This is the outlet end of a slide-in fan module: it holds the fan, lets its air out and carries the handle. Sizes in mm from the fan axis; x = 0 at the fan's outlet face, inward positive; y left, z up.
- Fan: 40 square, duct 37.4 at its narrowest and 37.8 at the outlet, hub 20.6; four M3 screws on a 32 square arrive from inside, about 250 N each, tips at x = −3.5.
- Carrier walls: inner faces y = ±21.9; 2.5 rivets at z = ±13.1, x = 8 right, x = 4 left.
- Handle: feet on the front at x = −15.5, z = ±16, M2.5 screws from inside; pull 60 N.
- Latch spring on the right: inner face y = −22, within z = ±8; must move in 1.5 at x = −13.5, then be stopped. Its root, riveted inside the wall from x = 3.8 to 12, takes up z = ±8.5 and reaches in to y = −21.4.
- Bay: y = ±22.8, z = ±21. Earthing strips 6.2 wide at x = −8.1: 1.4 high above and below, 4.4 high on the left.

No 5 mm rod may pass. Yearly need: 60,000.

A flat plate would bend under the 60 N pull, so the face is boxed in by roof, floor and sides. It is 0.8 mm DC01 steel, zinc plated, folded in a progressive die with open corners. Those corner reliefs are the most stressed points and need a pull test.

The face has 62 hexagons of 3.75 mm, in all 755 mm², against 765 mm² for the duct's ring. Webs are about one sheet thickness, and the handle's feet keep solid metal.

Roof and floor corners fold in as four lugs. A collar drawn from each gives the M3 screws 1.8 mm of thread.

The sides stand at y = ±20. That leaves the spring 2.0 mm before it meets the box. Ears step out at 60° to the walls, with 2.9 mm holes to absorb bend errors. A short lip beside the right ears narrows the air's way back along the fan.

Sunk seats leave the top and bottom strips 0.8 mm instead of 0.4.

The part in FreeCAD (millimetres):

```python
"""Grille cap."""

from math import copysign, cos, hypot, radians, sin, tan

import FreeCAD as App
import Part
from FreeCAD import Vector

NEAR, FAR = -1, 1  # the latch is on the near wall
FAN_HOLES = 32
T = 0.6
HALF_W = 22.5
WALL_IN = HALF_W - T
EAR_HOLE = 2.9  # takes up the bends between the cap's ears
RIVET_X = {NEAR: 8, FAR: 4}
CAP_RIVET_Z = 13.1
CAP_RIVETS = [(side, RIVET_X[side], z) for side in (NEAR, FAR) for z in (CAP_RIVET_Z, -CAP_RIVET_Z)]
CAP_T, CAP_R, CAP_FRONT, CAP_HALF_W, CAP_HALF_H, CAP_SIDE_H = 0.8, 0.5, -15.5, 20, 20.6, 19.1
CAP_CORNER = (18.6, 19)  # corner reliefs begin here
CAP_SEAT_X, CAP_SEAT_L, CAP_SEAT_DEPTH, CAP_RAMP = -8.1, 7.5, 0.4, 1.1
JOG_X, JOG, LIP_L = -1, 60, 1.6
EAR_X, EAR_Z = {NEAR: 12, FAR: 10}, (9.1, 16.9)
ROOF_END, LUG_RELIEF = -0.1, (1, -1.8)
LUG_Y, LUG_END, LUG_BORE = (11, 19.2), 12.4, 19  # the roof's corners fold down as lugs for the fan screws
M3, COLLAR_H = 3, 1  # a tapped collar is drawn from each lug
SIDE_HEX, SIDE_PITCH, SIDE_ROWS, SIDE_HEX_X = 3.1, 3.95, 4, -7.85
FACE_HEX, FACE_PITCH, FACE_ROWS, HANDLE_LAND = 3.75, 4.55, 4, 5  # no vent is centred within HANDLE_LAND of the handle's feet
HANDLE_Z = 16
HANDLE_HOLE = 2.9
SQUARE = [(a * FAN_HOLES / 2, b * FAN_HOLES / 2) for a in (1, -1) for b in (1, -1)]


def sheet(points, t, r):
    """The section of a sheet t thick whose middle follows the points, bent to an inside radius r."""
    points = [Vector(*p) for p in points]
    ways = [(b - a).normalize() for a, b in zip(points, points[1:])]
    up, bend = Vector(0, 0, 1), r + t / 2

    # Points along the middle, each with the normal to its left; a bend has a start, a middle and an end
    middle = [(points[0], up.cross(ways[0]))]
    for corner, a, b in zip(points[1:], ways, ways[1:]):
        left = up.cross(a)
        turn = copysign(1, left.dot(b))
        back = bend * tan(a.getAngle(b) / 2)
        start, end = corner - a * back, corner + b * back
        inward = (b - a).normalize()
        centre = start + left * (turn * bend)
        middle += [(start, left), (centre - inward * bend, inward * turn), (end, up.cross(b))]
    middle.append((points[-1], up.cross(ways[-1])))

    one = [p + n * (t / 2) for p, n in middle]
    other = [p - n * (t / 2) for p, n in reversed(middle)]
    section, last = [], other[-1]
    for line in (one, other):
        section.append(Part.LineSegment(last, line[0]))
        last = line[0]
        for i in range(1, len(line) - 1, 3):
            section.append(Part.LineSegment(last, line[i]))
            section.append(Part.Arc(line[i], line[i + 1], line[i + 2]))
            last = line[i + 2]
        section.append(Part.LineSegment(last, line[-1]))
        last = line[-1]
    return Part.Face(Part.Wire([s.toShape() for s in section]))


def between(x, y, z):
    """A block between two values on each axis."""
    size = [abs(b - a) for a, b in (x, y, z)]
    return Part.makeBox(*size, Vector(min(x), min(y), min(z)))


def hexagon(centre, across, depth):
    """A hexagonal prism with a corner upwards, from its centre along the vector depth."""
    up = Vector(0, 0, 1)
    along = up.cross(depth).normalize()
    r = across / 2 / cos(radians(30))
    points = [centre + up * (r * cos(radians(a))) + along * (r * sin(radians(a))) for a in range(0, 360, 60)]
    return Part.Face(Part.makePolygon(points + points[:1])).extrude(depth)


SEAT_TOP = CAP_HALF_H - CAP_SEAT_DEPTH


def cap_roof():
    """The middle of the sheet in x and z, from the centre of the face over the roof and down a lug."""
    face, roof, seat = CAP_FRONT + CAP_T / 2, CAP_HALF_H - CAP_T / 2, SEAT_TOP - CAP_T / 2
    a, b = CAP_SEAT_X - CAP_SEAT_L / 2, CAP_SEAT_X + CAP_SEAT_L / 2
    return [(face, 0), (face, roof), (a - CAP_RAMP, roof), (a, seat), (b, seat), (b + CAP_RAMP, roof), (-CAP_T / 2, roof), (-CAP_T / 2, LUG_END)]


def cap_side(side):
    """The middle of the sheet in x and y, from the centre of the face along a side and out to its ears."""
    face, y, ear = CAP_FRONT + CAP_T / 2, CAP_HALF_W - CAP_T / 2, WALL_IN - CAP_T / 2
    step = (ear - y) / tan(radians(JOG))
    return [(face, 0), (face, side * y), (JOG_X, side * y), (JOG_X + step, side * ear), (EAR_X[side], side * ear)]


CAP_LIP = [*cap_side(NEAR)[:3], (JOG_X + LIP_L * cos(radians(JOG)), CAP_T / 2 - CAP_HALF_W - LIP_L * sin(radians(JOG)))]


def honeycomb(counts, pitch, rows):
    """Centres of staggered rows about the origin; counts holds the holes in each row."""
    return [((i - (n - 1) / 2) * pitch, (j - (len(counts) - 1) / 2) * rows) for j, n in enumerate(counts) for i in range(n)]


SIDE_VENTS = [(SIDE_HEX_X + x, z) for x, z in honeycomb([2, 3] * 4 + [2], SIDE_PITCH, SIDE_ROWS)]
FACE_VENTS = [(y, z) for y, z in honeycomb([8, 7] * 4 + [8], FACE_PITCH, FACE_ROWS) if hypot(y, abs(z) - HANDLE_Z) > HANDLE_LAND]

bent = CAP_T + CAP_R

# Roof with its gasket seat; its middle runs on flat to the fan, its corners fold down as lugs
middle = LUG_Y[0] - LUG_RELIEF[0]
section = sheet(cap_roof(), CAP_T, CAP_R).rotated(Vector(0, 0, 0), Vector(1, 0, 0), 90)
cap = section.translated(Vector(0, CAP_HALF_W, 0)).extrude(Vector(0, -2 * CAP_HALF_W, 0))
cap = cap.cut(between((LUG_RELIEF[1], 0), (-LUG_Y[0], LUG_Y[0]), (LUG_END, CAP_HALF_H)))
cap = cap.fuse(between((LUG_RELIEF[1], ROOF_END), (-middle, middle), (CAP_HALF_H - CAP_T, CAP_HALF_H)))
cap = cap.cut(Part.makeCylinder(LUG_BORE, CAP_T, Vector(-CAP_T, 0, 0), Vector(1, 0, 0)))
for side in (NEAR, FAR):
    cap = cap.cut(between((-CAP_T, 0), (side * LUG_Y[1], side * CAP_HALF_W), (LUG_END, CAP_HALF_H - bent)))
    cap = cap.cut(between((CAP_FRONT, CAP_FRONT + bent), (side * CAP_CORNER[0], side * CAP_HALF_W), (0, CAP_HALF_H)))
cap = cap.fuse(cap.mirror(Vector(0, 0, 0), Vector(0, 0, 1)))

# Sides, whose ears step out to the tray's walls; the leaf lies between the near ears
far_side, lip = [
    sheet(points, CAP_T, CAP_R).translated(Vector(0, 0, -CAP_SIDE_H)).extrude(Vector(0, 0, 2 * CAP_SIDE_H))
    for points in (cap_side(FAR), CAP_LIP)
]
near_ears = [
    sheet(cap_side(NEAR), CAP_T, CAP_R).translated(Vector(0, 0, z)).extrude(Vector(0, 0, EAR_Z[1] - EAR_Z[0]))
    for z in (EAR_Z[0], -EAR_Z[1])
]
sides = far_side.fuse(lip).fuse(near_ears)
for end in (1, -1):
    sides = sides.cut(between((CAP_FRONT, CAP_FRONT + bent), (-CAP_HALF_W, CAP_HALF_W), (end * CAP_CORNER[1], end * CAP_HALF_H)))
cap = cap.fuse(sides)

# Tapped collars
back = Vector(-1, 0, 0)
cap = cap.fuse([Part.makeCylinder((M3 + CAP_T) / 2, COLLAR_H, Vector(-CAP_T, y, z), back) for y, z in SQUARE]).removeSplitter()
cap = cap.cut([Part.makeCylinder(M3 / 2, CAP_T + COLLAR_H, Vector(0, y, z), back) for y, z in SQUARE])

# Vents, with a corner of each hexagon upwards, and the handle's holes
face_vents = [hexagon(Vector(CAP_FRONT, y, z), FACE_HEX, Vector(CAP_T, 0, 0)) for y, z in FACE_VENTS]
handle_holes = [
    Part.makeCylinder(HANDLE_HOLE / 2, CAP_T, Vector(CAP_FRONT, 0, z), Vector(1, 0, 0))
    for z in (HANDLE_Z, -HANDLE_Z)
]
side_vents = [hexagon(Vector(x, NEAR * CAP_HALF_W, z), SIDE_HEX, Vector(0, CAP_T, 0)) for x, z in SIDE_VENTS]
cap = cap.cut(face_vents).cut(handle_holes).cut(side_vents)

for side, x, z in CAP_RIVETS:
    cap = cap.cut(Part.makeCylinder(EAR_HOLE / 2, 2, Vector(x, side * HALF_W, z), Vector(0, -side, 0)))

result = cap
Part.show(result)
```
